- Fixed half of a robot's swivel stop: it stands in the cast-iron base and carries the buffer that a block on the turret runs into.
- Datum: the base's milled seat, heights upward.
- Hole in the seat: 28 mm, 50 deep.
- Buffer: polyurethane tube, 40 outside, 27.6 inside, 36 high, standing on the seat.
- The block touches the buffer from height 16 to 36 and pushes with 13 kN, from either side. The turret's underside passes at 44.
- A crash at speed may spoil this piece, but not the base.
- Quantity: 400 a year.

What matters here is how it fails. Structural steel S355 bends visibly, and a new pin costs far less than a new base; a hardened one could pass more force on to the casting or snap. Changing it is still a long job: the pin sits 50 mm deep and has 6 mm of room above it, so the turret must be lifted off first.

The push acts about 26 mm above the seat, so the bending moment is 13,000 × 26 = 338 N m. Over the 2,170 mm³ of a 28 mm section that is 156 MPa, under half the steel's yield of about 345 MPa. The drives can therefore lean on it without bending it.

It is one cylinder, 28.05 × 88 mm, turned from bar and blackened. The extra 0.05 mm holds it in its hole by press fit, with no thread to weaken the root. It fills the hole's 50 mm and stands 38 out, 2 above the buffer and 6 below the turret. A 1 mm chamfer at each end starts it in the hole and the buffer over it.

A 6 mm hole runs right through the pin, tapped M16 for the top 24 mm. Without it, a bent pin would have to be drilled out: the base's hole is closed at the bottom, and a puller would find nothing to screw into. The same closed hole would trap air under the pin as it is pressed in. The thread ends 14 mm above the seat and its tapping drill 8 mm above, and the small hole takes under 1% off the root's strength.

The model, in FreeCAD, shows the thread as a smooth 16 mm bore:

```python
"""Stop pin."""

import FreeCAD as App
import Part
from FreeCAD import Vector

PITCH = {3: 0.5, 4: 0.7, 5: 0.8, 6: 1.0, 8: 1.25, 10: 1.5, 12: 1.75, 16: 2.0}
PIN_D = 28
PIN_SUNK = 50
PIN_SLEEVE = (40, 27.6, 36)
PIN_LENGTH = PIN_SUNK + PIN_SLEEVE[2] + 2
PIN_VENT = 6  # right through: lets the air out from under the pin
PULL_THREAD, TAP_ROOM = (16, 24), 6  # M16 for a puller, and its depth; the tapping drill's extra depth. Both end above the seat
EDGE = 1

bottom = -PIN_SUNK
top = bottom + PIN_LENGTH
thread_end = top - PULL_THREAD[1]
drill_end = thread_end - TAP_ROOM

r_pin = (PIN_D + 0.05) / 2
r_vent = PIN_VENT / 2
r_drill = (PULL_THREAD[0] - PITCH[PULL_THREAD[0]]) / 2
r_thread = PULL_THREAD[0] / 2

# (radius, z) up the inside and down the outside, with the outer corners broken
outline = [
    (r_vent + EDGE, bottom),
    (r_vent, bottom + EDGE),
    (r_vent, drill_end - EDGE),
    (r_vent + EDGE, drill_end),
    (r_drill, drill_end),
    (r_drill, thread_end),
    (r_thread, thread_end),
    (r_thread, top - EDGE),
    (r_thread + EDGE, top),
    (r_pin - EDGE, top),
    (r_pin, top - EDGE),
    (r_pin, bottom + EDGE),
    (r_pin - EDGE, bottom),
]
points = [Vector(r, 0, z) for r, z in outline]
profile = Part.Face(Part.makePolygon(points + points[:1]))

result = profile.revolve(Vector(0, 0, 0), Vector(0, 0, 1), 360)
Part.show(result)
```
